A drone that weighs 9 kg with its payload lands at up to 1.5 m/s on two skids, and two of these pieces, one behind the other, must take the blow without a lasting bend. Each passes straight under the belly through two rubber bushes of 8 mm bore, 84 mm to either side of the centre, and ends in tees on the skids, whose 8.1 mm sockets point inward and up at 85° to the ground and stop 8.7 mm short of the skid's axis. The skids' axes lie 297 mm to each side and 279 mm below the bushes' axis. A payload 130 mm wide hangs between, 78 mm clear of the ground. It's for outdoor use, 1,000 a year.

Two pieces share 10 J, and the payload leaves 78 mm for stopping. That calls for a spring, not a strut. One tube from skid to skid lets the part under the belly bend too, because the rubber bushes allow it to tilt.

I choose hard-drawn 301 stainless tube, 8 mm across with a 0.6 mm wall, rolled to shape. From a straight of 182 mm each side bows down through 40° at 140 mm radius, then 45° at 320 mm. These wide bows can be rolled in hard tube.

Standing, each leg bears 22 N at 213 mm from its bush: 4.7 N m over 24 mm³ is 195 MPa. I estimate that the 1.5 m/s landing bends the legs by 45 to 55 mm and raises this to as much as 1,200 MPa. This is why the tube has to be spring-hard, and why a drop test must confirm it. Paint protects the outside.

The part in CadQuery (millimetres):

```python
"""Leg hoop."""

from math import cos, radians, sin
import cadquery as cq

BELLY_Z = 295
HOOP_D = 8
HOOP_FLAT = 91
HOOP_ARCS = [(140, 40), (320, 45)]
HOOP_WALL = 0.6
CLAMP_H = 7.3
HOOP_Z = BELLY_Z - CLAMP_H
CAP_D = 18
SKID_Z = CAP_D / 2
TEE_FLOOR = 8.7
(BOW_1, SWEEP_1), (BOW_2, SWEEP_2) = HOOP_ARCS
LEG_SLOPE = SWEEP_1 + SWEEP_2
KNEE_Z = HOOP_Z - BOW_1 + (BOW_1 - BOW_2) * cos(radians(SWEEP_1)) + BOW_2 * cos(radians(LEG_SLOPE))
HOOP_END = (KNEE_Z - SKID_Z) / sin(radians(LEG_SLOPE)) - TEE_FLOOR

a, b = radians(SWEEP_1), radians(LEG_SLOPE)
bow_x = HOOP_FLAT + BOW_1 * sin(a)
bow_z = BOW_1 * (cos(a) - 1)
knee_x = bow_x + BOW_2 * (sin(b) - sin(a))
knee_z = bow_z + BOW_2 * (cos(b) - cos(a))
end_x = knee_x + HOOP_END * cos(b)
end_z = knee_z - HOOP_END * sin(b)

path = (
    cq.Workplane("XZ")
    .moveTo(-end_x, end_z)
    .lineTo(-knee_x, knee_z)
    .tangentArcPoint((-bow_x, bow_z), relative=False)
    .tangentArcPoint((-HOOP_FLAT, 0), relative=False)
    .lineTo(HOOP_FLAT, 0)
    .tangentArcPoint((bow_x, bow_z), relative=False)
    .tangentArcPoint((knee_x, knee_z), relative=False)
    .lineTo(end_x, end_z)
)

foot = cq.Plane(origin=(-end_x, 0, end_z), xDir=(0, 1, 0), normal=(cos(b), 0, sin(b)))
hoop = (
    cq.Workplane(foot)
    .circle(HOOP_D / 2)
    .circle(HOOP_D / 2 - HOOP_WALL)
    .sweep(path)
)

result = hoop
```
